- Carries one steered front wheel of a 380 kg vehicle between two suspension arms.
- Datum: wheel axis where it crosses the steering axis.
- Ball joints: M12 studs with 20 mm of thread, seated 46 mm above and below.
- Stub axle: 20 mm press-fit shank, fitted over 23 mm. Its 33 mm collar seats 15 mm outboard, and an M16 nut on a 35 mm washer clamps it from inboard.
- Brake caliper: seats 15 mm outboard, on two M8 screws 70 mm ahead, 22 mm above and below.
- Steering arm: a 12 mm plate whose underside is 20 mm up. M8 screws 52 and 68 mm behind, 8 mm dowels 36 and 84 mm behind. It brings 2.1 kN sideways, 130 mm behind.
- The rotating hub begins 33 mm outboard.
- Wet, salted roads.
- 50 a year for each side of the vehicle.

Left and right need 50 each, so I make the part symmetrical about its middle plane, and one drawing serves both sides. That puts both faces 15 mm from the steering axis, a 30 mm thick piece. It is milled from C45 flat bar; a forging die isn't worth making for 100 a year.

A shelf reaches 96 mm rearward under the steering arm. At its root the 2.1 kN bends it with 225 N m, and the 44 x 30 mm section sees 34 MPa, far below the steel's yield. The dowels take the steering force and the screws only hold the arm down. Their holes are therefore reamed through arm and knuckle together, and the two stay a numbered pair.

The M12 threads are 24 mm deep. Leaving out the drill's point, their holes end 6.7 mm short of the 20 mm axle bore. Inner corners have radii of 7 to 10 mm for a stout cutter. Zinc plating protects it.

The model, in CadQuery:

```python
"""Knuckle. Its outline lies in x and y: x rearward, y up."""

import cadquery as cq

SIDES = (1, -1)  # above, below
KNUCKLE_T = 30
KNUCKLE_HALF = 46
SHELF_Z = 20
ARM_T = 12
ARM_BOLTS = (52, 68)
ARM_DOWELS, DOWEL_D, DOWEL_L = (36, 84), 8, 24  # ISO 2338 m6 in H7: they take the steering force, and the screws only hold the arm down
CALIPER_HOLES = [(-70, s * 22) for s in SIDES]
PITCH = {2.5: 0.45, 3: 0.5, 4: 0.7, 5: 0.8, 6: 1, 8: 1.25, 10: 1.5, 12: 1.75, 16: 2, 19: 1, 22: 1.5}


def holes(d, seat, depth):
    """Cutters for round holes at the seat's points, along its normal."""
    return seat.circle(d / 2).extrude(depth)


def tapped(d, seat, depth):
    """Blind threads, drilled three pitches deeper."""
    drill = round(d - PITCH[d] + 0.01, 1)
    return holes(d, seat, depth).union(holes(drill, seat, depth + 3 * PITCH[d]))


def knuckle_outline():
    """Corners (x, y, radius)."""
    top, shelf = KNUCKLE_HALF, ARM_DOWELS[1] + 12
    return [(-15, top, 3), (15, top, 3), (18, SHELF_Z, 7), (shelf, SHELF_Z, 3), (shelf, -8, 6), (22, -24, 10), (15, -top, 3), (-15, -top, 3), (-22, -26, 10), (-82, -34, 10), (-82, 34, 10), (-22, 26, 10)]


corners = knuckle_outline()
knuckle = cq.Workplane("XY").polyline([(x, y) for x, y, r in corners]).close().extrude(KNUCKLE_T / 2, both=True)
for x, y, r in corners:
    knuckle = knuckle.edges("|Z").edges(cq.selectors.NearestToPointSelector((x, y, 0))).fillet(r)

knuckle = (
    knuckle.faces(">Z").workplane(origin=(0, 0, 0))
    .hole(20)  # H7
    .pushPoints(CALIPER_HOLES).hole(9)
)
knuckle = (
    knuckle.edges("%CIRCLE")
    .edges(cq.selectors.BoxSelector((-11, -11, -KNUCKLE_T), (11, 11, KNUCKLE_T), boundingbox=True))
    .chamfer(0.5)
)

for s in SIDES:
    seat = cq.Workplane("XZ" if s > 0 else "ZX", origin=(0, s * KNUCKLE_HALF, 0))
    knuckle = knuckle.cut(tapped(12, seat, 24))

shelf = cq.Workplane("XZ", origin=(0, SHELF_Z, 0))
knuckle = knuckle.cut(tapped(8, shelf.pushPoints([(x, 0) for x in ARM_BOLTS]), 20))
knuckle = knuckle.cut(holes(DOWEL_D, shelf.pushPoints([(x, 0) for x in ARM_DOWELS]), DOWEL_L - ARM_T))

result = knuckle
```
